A vacuum nozzle on a robot's platform must yield upward by 3 mm when it touches a part, and this piece guides it. Heights are from the platform's top face. The platform is 15 mm thick, with a 15 mm bore and M3 threads on a 25 mm circle at 90, 210 and 330°. The nozzle's hardened stem is 6.97 mm thick; a tube fitting on top rests at +32 mm, and its 12 mm head, with flats 10 mm apart, has its shoulder at -34 mm when out. A spring of 9 mm diameter, 17 mm long when fitted, stands on that shoulder. The tip, at -63 mm, may stray 0.1 mm sideways, and the stem may turn by 5° at most either way. It makes a stroke every 2 s at 1.5 to 3 N; we build 120 a year.

A hardened stem that slides all day wants a softer, greased partner, so the sleeve is turned from phosphor bronze. Its 7 mm bore runs from -17 to +32 mm, 49 mm long. With 0.03 mm of play, the tip 46 mm below can stray 0.015 + 0.03 x 46 / 49 = 0.043 mm. Pilot, bore and the flange's underside are cut in one chucking, so the stem stands true to the platform.

A 31 mm flange takes the three M3 screws, and a 14.98 mm pilot fills the platform's bore. Everything below the flange is slimmer than 15 mm, so the sleeve drops in from above.

Below the bore, a 9.6 mm chamber houses the spring. The foot ends at -31 mm, where the stem's shoulder stops after 3 mm; the top edge stops the fitting on the way out.

Two prongs reach 6 mm below the foot, 10.3 mm apart. They clear the flats by 0.15 mm each and hold the turning to about 2.7° either way without guiding the stem.

The part in CadQuery (millimetres):

```python
"""Nozzle sleeve. Its z = 0 lies 5 mm below the platform's top face."""

import cadquery as cq

CLEAR = {2: 2.4, 2.5: 2.9, 3: 3.4, 4: 4.5, 5: 5.5, 6: 6.6, 8: 9.0, 12: 13.5}
AZIMUTHS = (270, 30, 150)
PLATFORM_Z = (-10, 5)
SLEEVE_TOP, SLEEVE_FOOT, SLEEVE_D, SLEEVE_RIM, SLEEVE_PILOT, SLEEVE_NECK = 37, -26, 13, 14.8, 15, 9.5
SLEEVE_FLANGE, SLEEVE_CIRCLE, PRONG_L, PRONG_PLAY = (31, 3), 25, 6, 0.3
STEM_D = 7
STEM_FLATS = 10
SPRING_ROOM = 9.6
SPRING_SEAT = -12

(bottom, seat), neck, pilot, end = PLATFORM_Z, SLEEVE_NECK / 2, SLEEVE_PILOT / 2 - 0.01, SLEEVE_FOOT - PRONG_L
flange, top, room = SLEEVE_FLANGE[0] / 2, seat + SLEEVE_FLANGE[1], SPRING_ROOM / 2

sleeve = (
    cq.Workplane("XZ")
    .polyline([
        (STEM_D / 2, SLEEVE_TOP), (neck - 0.3, SLEEVE_TOP), (neck, SLEEVE_TOP - 0.3), (neck, top),
        (flange, top), (flange, seat), (pilot, seat), (pilot, bottom),
        (SLEEVE_D / 2, bottom), (SLEEVE_D / 2, SLEEVE_FOOT + 3), (SLEEVE_RIM / 2, SLEEVE_FOOT + 3),
        (SLEEVE_RIM / 2, SLEEVE_FOOT), (SLEEVE_D / 2, SLEEVE_FOOT),
        (SLEEVE_D / 2, end), (room, end), (room, SPRING_SEAT), (STEM_D / 2, SPRING_SEAT),
    ])
    .close()
    .revolve(360, (0, 0), (0, 1))
)

# the two prongs that are left only keep the stem from turning; the bore alone guides it
slot = cq.Workplane("XY", origin=(0, 0, end)).box(
    2 * SLEEVE_D, STEM_FLATS + PRONG_PLAY, PRONG_L, centered=(True, True, False)
)
sleeve = sleeve.cut(slot)

sleeve = (
    sleeve.copyWorkplane(cq.Workplane("XY", origin=(0, 0, top)))
    .polarArray(SLEEVE_CIRCLE / 2, AZIMUTHS[0] + 60, 360, len(AZIMUTHS))
    .hole(CLEAR[3], SLEEVE_FLANGE[1])
)

result = sleeve
```
